Function: turn a ball screw from a motor's worm at 20 to 1, and hold it still when the motor is off.

Datum is the front of the plate that carries the screw's bearings; distances run forward. The worm is stainless, single start, module 1, 12 mm pitch diameter, 3.15 mm lead. Its axis crosses 13 mm ahead of the datum and 16 mm from the screw's axis. The screw's end is 6 mm in diameter with a flat 0.5 mm deep from 2.5 to 8.5 mm, and an M6 nut tightens from 17 mm. That nut must clamp the bearing's inner ring through this part. The ring is flush with the datum, 10.2 mm across at its shoulder. A fixed keeper 2 mm thick with a 16.2 mm bore surrounds it.

Torque on the screw peaks at 0.17 N·m, at 150 rpm, without oil. We need 30 a year.

Running dry against stainless steel, the teeth need a metal that doesn't gall, so the wheel is phosphor bronze, turned and then hobbed.

Twenty teeth of module 1 give the ratio and fit the 16 mm centre distance. They lean 4.8° to match the worm's lead. The 8 mm face is centred on the worm, 13 mm ahead of the datum. Load is small: 0.17 N·m / 10 mm = 17 N, or 17 / (8 × 1 × 0.32) = 7 MPa at the tooth root. The teeth are cut straight across, not hollowed round the worm, so their position along the screw isn't critical.

Behind them a 15 mm hub carries an M3 set screw that bears on the flat. A 10 mm nose, 2 mm long, reaches through the keeper and touches only the bearing's inner ring. The total length of 17 mm lets the M6 nut clamp wheel and bearing together.

CAD program (FreeCAD, mm):

```python
"""Worm wheel.

X = 0 is the front face of the teeth, 17 mm ahead of the brief's datum; X runs back from there, so the nose ends on the datum at X = 17.
"""

import FreeCAD as App
import Part
from FreeCAD import Vector
from math import acos, atan, cos, degrees, pi, radians, sin, tan

DOWN = Vector(0, 0, -1)

PITCH_TRAVEL = 120
BLOCK_X = (36, 52)
PLATE_T = 10
BATTERY_L = 226
HEAD_T = 14
BATTERY_X = BLOCK_X[1] + PITCH_TRAVEL / 2 + PLATE_T
CARRIAGE_X = BATTERY_X + BATTERY_L
HEAD_X = CARRIAGE_X + PLATE_T + PITCH_TRAVEL / 2
HEAD_FACE = HEAD_X + HEAD_T
GEAR_W = 8
MODULE = 1
BACKLASH = 0.1
WHEEL_TEETH = 20
WORM_D = 12
WORM_LEAD = 3.15
WORM_X = HEAD_FACE + 13
WORM_ANGLE = degrees(atan(WORM_LEAD / pi / WORM_D))


def gear_outline(teeth, helix=0.0):
    """Involute teeth of 20 degrees, the first of them on the sketch's X."""
    pitch = MODULE * teeth / 2 / cos(radians(helix))
    pressure = atan(tan(radians(20)) / cos(radians(helix)))
    base, tip, root = pitch * cos(pressure), pitch + MODULE, pitch - 1.25 * MODULE

    def unwound(r):
        return tan(acos(min(base / r, 1))) - acos(min(base / r, 1))

    def half(r):
        return pi / 2 / teeth - BACKLASH / 2 / pitch + unwound(pitch) - unwound(r)

    def spot(r, side, k):
        a = 2 * pi * k / teeth + side * half(r)
        return Vector(r * cos(a), r * sin(a), 0)

    middle = (base + tip) / 2
    edges = []
    for k in range(teeth):
        edges += [
            Part.LineSegment(spot(root, -1, k), spot(base, -1, k)).toShape(),
            Part.Arc(spot(base, -1, k), spot(middle, -1, k), spot(tip, -1, k)).toShape(),
            Part.LineSegment(spot(tip, -1, k), spot(tip, 1, k)).toShape(),
            Part.Arc(spot(tip, 1, k), spot(middle, 1, k), spot(base, 1, k)).toShape(),
            Part.LineSegment(spot(base, 1, k), spot(root, 1, k)).toShape(),
            Part.LineSegment(spot(root, 1, k), spot(root, -1, k + 1)).toShape(),
        ]
    return Part.Wire(edges)


def twisted(outline, height, twist):
    """The outline extruded up Z while it turns through the twist, in degrees."""
    spine = Part.Wire(Part.makeLine(Vector(0, 0, 0), Vector(0, 0, height)))
    guide = Part.Wire(Part.makeHelix(360 / twist * height, height, 1).Edges)
    sweep = Part.BRepOffsetAPI.MakePipeShell(spine)
    sweep.setAuxiliarySpine(guide, False, 0)
    sweep.add(outline)
    sweep.build()
    sweep.makeSolid()
    return sweep.shape()


teeth, bore, hub, length = WHEEL_TEETH, 6, 15, 7  # teeth, bore, hub across, hub length
nose_start, nose_end, nose_r = GEAR_W + length, WORM_X + GEAR_W / 2 - HEAD_FACE, 5
lead = 1.5  # each hole starts a little above its mouth

# The wheel is built up Z, then laid along X with its first tooth towards Y
twist = degrees(GEAR_W * tan(radians(WORM_ANGLE)) / (MODULE * teeth / 2))
outline = gear_outline(teeth, WORM_ANGLE).rotated(Vector(0, 0, 0), Vector(0, 0, 1), -twist / 2)
gear = twisted(outline, GEAR_W, twist)
boss = Part.makeCylinder(hub / 2, length, Vector(0, 0, GEAR_W))
nose = Part.makeCylinder(nose_r, nose_end - nose_start, Vector(0, 0, nose_start))
wheel = gear.fuse(boss.fuse(nose))
wheel = wheel.cut(Part.makeCylinder(bore / 2, 3 * GEAR_W + lead, Vector(0, 0, -lead)))
wheel.Placement = App.Placement(Vector(0, 0, 0), App.Rotation(Vector(1, 1, 1), 120))

# M3 hub screw, through into the bore
hub_screw = Part.makeCylinder(3 / 2, hub / 2 - 1 + lead, Vector(GEAR_W + length / 2, 0, hub / 2 + lead), DOWN)

result = wheel.cut(hub_screw)
Part.show(result)
```
